- Job: a hand-turned shutter on the end wall of a charcoal grill, to set the air supply from shut to fully open in an eighth of a turn.
- Wall: flat 0.8 mm sheet with four sector openings between radii 12 and 42 mm, each 42° wide, centred at 45° to the vertical.
- Pivot: an M5 screw in the middle of the openings, with a 10 mm wave washer under its head that presses the shutter on the wall.
- Grip: a moulded block, 32 × 24 mm, with a groove 22.4 mm wide and 2 mm deep in its underside. An M4 screw and a flange nut 4.6 mm high hold it. The groove is closed 9.3 mm beyond the screw.
- The grip should swing about evenly either side of upright, and stay clear of the hot wall.
- Outdoors, next to a fire. Finger loads only.
- 40,000 a year, two per grill.

The shutter has to cover four openings, uncover them in 45°, and hold its grip away from hot sheet. I stamp it from 1.2 mm stainless 304 and polish it, since paint would rub off against the wall.

Its four sectors match the wall's. A 42° opening in a 90° pitch leaves a 48° web, so the web overlaps each edge by 3° when shut. The 96 mm disc covers the openings by 6 mm all round.

The sectors and the outline are cut in one stroke, then a tab is cranked up. Its underside stands 18 mm off the wall, which leaves over 13 mm behind the grip's nut. The tab is 22 mm wide to fill the groove, and ends 9 mm past the screw hole. The sectors are set 24° round from the tab, so the grip goes from 24° on one side of upright to 21° on the other.

CAD program (FreeCAD, mm):

```python
"""Vent disc. Its tab lies along +y."""

import math

import FreeCAD as App
import Part
from FreeCAD import Vector

SIDES = (-1, 1)
PX = Vector(1, 0, 0)
PZ = Vector(0, 0, 1)
M4 = 4.5
M5 = 5.5
VENT_D = 96
VENT_T = 1.2
SECTOR_R = (12, 42)
SECTOR_ANGLE = 42
TAB_W, TAB_ANGLE, TAB_RISE, TAB_END, KNOB_R = 22, 24, 18, 76, 67  # the rise keeps the grip off the hot panel


def inset(points, by):
    """The corners of a polyline that runs that far to the left of the given one."""
    left = [PX.cross(b - a).normalize() for a, b in zip(points, points[1:])]
    return [p + (m + n) * (by / (1 + m.dot(n))) for p, m, n in zip(points, left[:1] + left, left + left[-1:])]


def sector(inner, outer, angle, t):
    low, high = [Vector(math.cos(math.radians(s * angle / 2)), math.sin(math.radians(s * angle / 2)), 0) for s in SIDES]
    outline = Part.Wire([
        Part.LineSegment(low * inner, low * outer).toShape(),
        Part.Arc(low * outer, Vector(outer, 0, 0), high * outer).toShape(),
        Part.LineSegment(high * outer, high * inner).toShape(),
        Part.Arc(high * inner, Vector(inner, 0, 0), low * inner).toShape(),
    ])
    solid = Part.Face(outline).extrude(PZ * t)
    return solid.makeFillet(1.5, [e for e in solid.Edges if e.BoundBox.ZLength > t / 2])


r = VENT_D / 2

# The tab is a bent sheet: the points run along its lower face, the metal lies to their left.
lower = [Vector(0, y, z) for y, z in ((r - 4, 0), (r + 3, 0), (r + 5, TAB_RISE), (TAB_END, TAB_RISE))]
upper = inset(lower, VENT_T)
tab = Part.Face(Part.makePolygon(lower + upper[::-1] + lower[:1])).extrude(PX * TAB_W)
tab = tab.translated(PX * (-TAB_W / 2))
# Inside radii are the sheet's thickness, outside radii twice that.
for corner, radius in (
    (upper[1], VENT_T),
    (lower[1], 2 * VENT_T),
    (lower[2], VENT_T),
    (upper[2], 2 * VENT_T),
):
    edge = min(tab.Edges, key=lambda e: e.CenterOfMass.distanceToPoint(corner))
    tab = tab.makeFillet(radius, [edge])

disc = Part.makeCylinder(r, VENT_T).fuse(tab).removeSplitter()

vent = sector(*SECTOR_R, SECTOR_ANGLE, VENT_T)
for i in range(4):
    disc = disc.cut(vent.rotated(Vector(0, 0, 0), PZ, 90 * i - TAB_ANGLE))

disc = disc.cut(Part.makeCylinder(M5 / 2, TAB_RISE + VENT_T))
disc = disc.cut(Part.makeCylinder(M4 / 2, TAB_RISE + VENT_T, Vector(0, KNOB_R, 0)))

result = disc
Part.show(result)
```
